When the magnets and steel discs of a sealed bar have been rammed home, a gap is left between the last disc, 23 mm in diameter, and the flat inner end of the closing plug. It is nominally 1.0 mm but varies between about 0.5 and 1.4 mm from bar to bar. This part fills it, so that the stack has no more than 0.3 mm of end play. The bore around it narrows inward from 23.6 mm to 23.4 mm, the latter within 0.15 mm. It carries only the stack's thrust, in compression, in a dry sealed space. Four bars to a grate and 300 grates a year call for 1,200, in whatever mix the measured gaps demand.

The gap is measured on each bar, so the answer is a set of plain discs in several sheet gauges, picked to suit. The nominal one is 0.76 mm, which leaves 0.24 mm of play in a 1.0 mm gap; others from 0.3 to 1.21 mm cover the scatter.

A full disc of 23 mm spreads the thrust over the whole face of the last disc and still drops freely into the smallest bore, 23.25 mm. I use 304 stainless sheet because it needs no plating, so the thickness stays that of the gauge. One laser path cuts every gauge without a tool. Tumbling removes the burr, which would otherwise hold the disc off its seat and upset the fit.

CAD program (CadQuery, mm):

```python
"""Shim."""

import cadquery as cq

CORE_D = 23  # magnets (+0/-0.1) and pole discs
SHIM_T = 0.76  # under the closing plug, picked from gauges 0.3 to 1.21 to suit the loaded stack

result = cq.Workplane("XY").circle(CORE_D / 2).extrude(SHIM_T)
```
